Behind our robot's lift column stands a housing for computer and motor. This is its right wall, with the front beside the column.

Datum: the column's centreline, the turntable's top, and the front edges of two level plates inside. The plates are 200.5 mm deep. Both have M4 threads in front and back edges, 104 mm out, at heights 45.5 and 540. A lug has another in front, 80 out and 78 up.

The column's side is 68 out, and its back 1.5 ahead of the datum; braces behind it reach 63 out. The lower plate and a bar under it run forward past the wall's front, up to 90 out and 53 high. Cables inside reach 165 out. A separate rear cover closes back and top: it rises to 582, then slopes forward to 765 high, 77 behind the datum.

For service the base's cover is raised around this housing, which must pass through its 470 mm hole, centred 53.5 behind the datum. No load; 30 a year.

One 1.5 mm sheet of 5052 makes front, side and a rear flange, so there is no seam at the corner that people see. It is laser-cut, rolled to a 55 mm radius at the front and folded at the back.

The side stands 170 mm out, 3.5 mm clear of the cables inside. The front part ends 64 mm from the centreline, which tucks its edge 4 mm behind the column. A notch, 93 mm out and 55 mm above the turntable, lets plate and bar through with 2 to 3 mm to spare.

At the rear an 80 mm flange turns in against the plates' edges, and the rear cover goes over it with the same screws. The flange stops just below the cover's knee. There the wall's edge steps 5 mm forward, to free the fold, which takes up 4.5 mm, before it follows the slope. This leaves a three-cornered hole in the housing's side at the knee, 5 mm wide and 7 mm high; a step of 12 mm would leave one of 12 by 17 mm.

The wall's rear corner passes the 470 mm hole with about 11 mm to spare, and the rear cover's square corner outside it with 8. The lower edge clears the turntable by 1 mm.

The part in build123d (millimetres):

```python
"""Right hood side. x = 0 is the column's centreline, y = -88.5 the plates' front edges and z = 570 the turntable's top; the wall lies at -x, and +y is to the rear."""

import math
from build123d import *

COLUMN_BACK = -90
COLUMN_LOW = 623
FOOT_T = 15
BRACE_TOP = 1105
SHELF_T = 10
HOOD_X, HOOD_BACK, HOOD_R, HOOD_T, HOOD_LOW, HOOD_KNEE, HOOD_TOP, HOOD_BROW = 170, 115, 55, 1.5, 571, 1152, 1335, -12
HOOD_SCREW_X = 104
HOOD_SCREW_Z = (COLUMN_LOW - FOOT_T / 2, BRACE_TOP + SHELF_T / 2)
HOOD_LUG_X = 80
HOOD_LUG_Z = 648
BUTTON_Y = 0
BUTTON_Z = (1223, 1179)
CHAIN_X = 97
CHAIN_LOW = 745
TRUNK_X = 102
TRUNK_HOLE = 24
TRUNK_LOW = CHAIN_LOW - 24
CLEAR = {2.5: 2.9, 3: 3.4, 4: 4.5, 5: 5.5, 6: 6.6, 8: 9}
CAP_HEAD = {2.5: 4.5, 3: 5.5, 4: 7, 5: 8.5, 6: 10, 8: 13}
CLINCH = {4: (5.4, 7.9), 5: (6.4, 8.7)}
PANEL_HOLE = 22.25
EDGE_BREAK = 0.3  # on the cut edges that a hand meets
X, Y, Z = Vector(1, 0, 0), Vector(0, 1, 0), Vector(0, 0, 1)
CUT = Mode.SUBTRACT


def outline(points):
    """A face through points (u, v). A third value breaks that corner: a chamfer if positive, a radius if negative; "arc" makes it the middle of an arc."""
    marks = []
    for k, (u, v, *how) in enumerate(points):
        here = Vector(u, v)
        if not how or not how[0] or how[0] == "arc":
            marks.append((here, how == ["arc"]))
            continue
        back, on = ((Vector(*points[i % len(points)][:2]) - here).normalized() for i in (k - 1, k + 1))
        half = math.acos(back.dot(on)) / 2
        reach = how[0] if how[0] > 0 else -how[0] / math.tan(half)
        middle = [(here + (back + on).normalized() * -how[0] * (1 / math.sin(half) - 1), True)] if how[0] < 0 else []
        marks += [(here + back * reach, False), *middle, (here + on * reach, False)]
    edges = []
    for k, (start, is_middle) in enumerate(marks):
        (after, via), (beyond, _) = marks[(k + 1) % len(marks)], marks[(k + 2) % len(marks)]
        if not is_middle and (after - start).length > 1e-6:
            edges.append(Edge.make_three_point_arc(start, after, beyond) if via else Edge.make_line(start, after))
    face = Face(Wire(edges))
    return face if face.normal_at().Z > 0 else -face


def revolved(profile, plane=Plane.XY):
    return Solid.revolve(plane * (Plane.XZ * outline(profile)), 360, Axis(plane.origin, plane.z_dir))


def slab(points, start, end, along="z", mode=Mode.ADD):
    """Extrudes an outline, given in (x, y), (y, z) or (x, z), from start to end along the third axis."""
    plane, way = {"z": (Plane.XY, Z), "x": (Plane.YZ, X), "y": (Plane.XZ, Y)}[along]
    faces = [(plane * outline(each)).translate(way * start) for each in (points if isinstance(points[0], list) else [points])]
    extrude(faces, amount=end - start, dir=way, mode=mode)


def pierce(piece, spots, way, profile, **hole):
    """Cuts one tool shape at each spot and notes the hole for the machines."""
    spots = [(Vector(at), Vector(way)) for at in spots] if way else spots
    tool = revolved(profile)
    add([Plane(at, z_dir=along).location * tool for at, along in spots], mode=CUT)
    piece.holes.extend(dict(hole, at=at, along=along) for at, along in spots)


def drill(piece, d, spots, way, depth, ream=False, blind=False):
    point = 0.3 * d if blind else 0
    pierce(piece, spots, way, [(0, -0.5), (d / 2, -0.5), (d / 2, depth), (0, depth + point)], d=d, depth=depth, ream=ream, blind=blind)


def clearance(piece, m, spots, way, depth, sink=None, bore=None):
    """Holes for screws of thread m. sink: countersunk for ISO 10642, the head that far under the face. bore: counterbored that deep."""
    r, head = CLEAR[m] / 2, 1.12 * m + (sink or 0)
    mouth = [(CAP_HEAD[m] / 2 + 0.25, -0.5), (CAP_HEAD[m] / 2 + 0.25, bore), (r, bore)] if bore else [(r, -0.5)] if sink is None else [(head, -0.5), (head, 0), (r, head - r)]
    pierce(piece, spots, way, [(0, -0.5), *mouth, (r, depth), (0, depth)], d=CLEAR[m], depth=depth, sink=None if sink is None else 2 * head, counterbore=bore and (CAP_HEAD[m] + 0.5, bore))


def break_edges(piece, t, wanted=lambda edge: True):
    """Both edges of each cut through a sheet, round holes aside. The sheet as it was cut is kept as the piece's blank."""
    piece.blank = piece.part
    cuts = [face for face in piece.faces() if face.area < face.outer_wire().length * t / 2]
    chamfer([edge for face in cuts for edge in face.edges() if abs(edge.length - t) > 0.001 and not edge.is_closed and wanted(edge)], EDGE_BREAK)


def done(piece):
    part = piece.part
    part.holes, part.profile, part.blank = piece.holes, None, piece.blank
    return part


CHAIN_FOOT = [(CHAIN_X + x, CHAIN_LOW - 48) for x in (-14, 10)]
HOOD_BEND, HOOD_SLOPE = 3, math.degrees(math.atan2(HOOD_BACK - HOOD_BROW, HOOD_TOP - HOOD_KNEE))
side = -1

x, t, back = HOOD_X, HOOD_T, HOOD_BACK - HOOD_T
section = [(64, COLUMN_BACK), (x, COLUMN_BACK, -HOOD_R), (x, back, -HOOD_BEND - t), (90, back), (90, back - t), (x - t, back - t, -HOOD_BEND), (x - t, COLUMN_BACK + t, t - HOOD_R), (64, COLUMN_BACK + t)]
turn = lambda points: [(side * u, *rest) for u, *rest in points]
with BuildPart() as wall:
    wall.holes = []
    slab(turn(section), HOOD_LOW, HOOD_TOP - t - 0.3)
    run = math.tan(math.radians(HOOD_SLOPE))
    slab([(HOOD_BROW - 3, HOOD_TOP), (back - 5, HOOD_TOP - (back - 2 - HOOD_BROW) / run), (back - 5, HOOD_KNEE - 2), (HOOD_BACK, HOOD_KNEE - 2), (HOOD_BACK, HOOD_TOP)], -x, x, "x", CUT)  # the step of 5 frees the fold, which takes up 4.5
    slab(turn([(0, HOOD_LOW), (93, HOOD_LOW), (93, COLUMN_LOW + 2, -3), (0, COLUMN_LOW + 2)]), COLUMN_BACK, COLUMN_BACK + t, "y", CUT)
    clearance(wall, 4, [(side * HOOD_LUG_X, COLUMN_BACK, HOOD_LUG_Z), *[(side * HOOD_SCREW_X, COLUMN_BACK, z) for z in HOOD_SCREW_Z]], Y, t)
    clearance(wall, 4, [(side * HOOD_SCREW_X, back, z) for z in HOOD_SCREW_Z], -Y, t)
    if side > 0:
        drill(wall, PANEL_HOLE, [(x, BUTTON_Y, z) for z in BUTTON_Z], -X, t)
        drill(wall, TRUNK_HOLE + 1, [(TRUNK_X, COLUMN_BACK, TRUNK_LOW)], Y, t)
        drill(wall, CLINCH[4][0], [(u, COLUMN_BACK, z) for u, z in CHAIN_FOOT], Y, t)
    break_edges(wall, t)

result = done(wall)
```
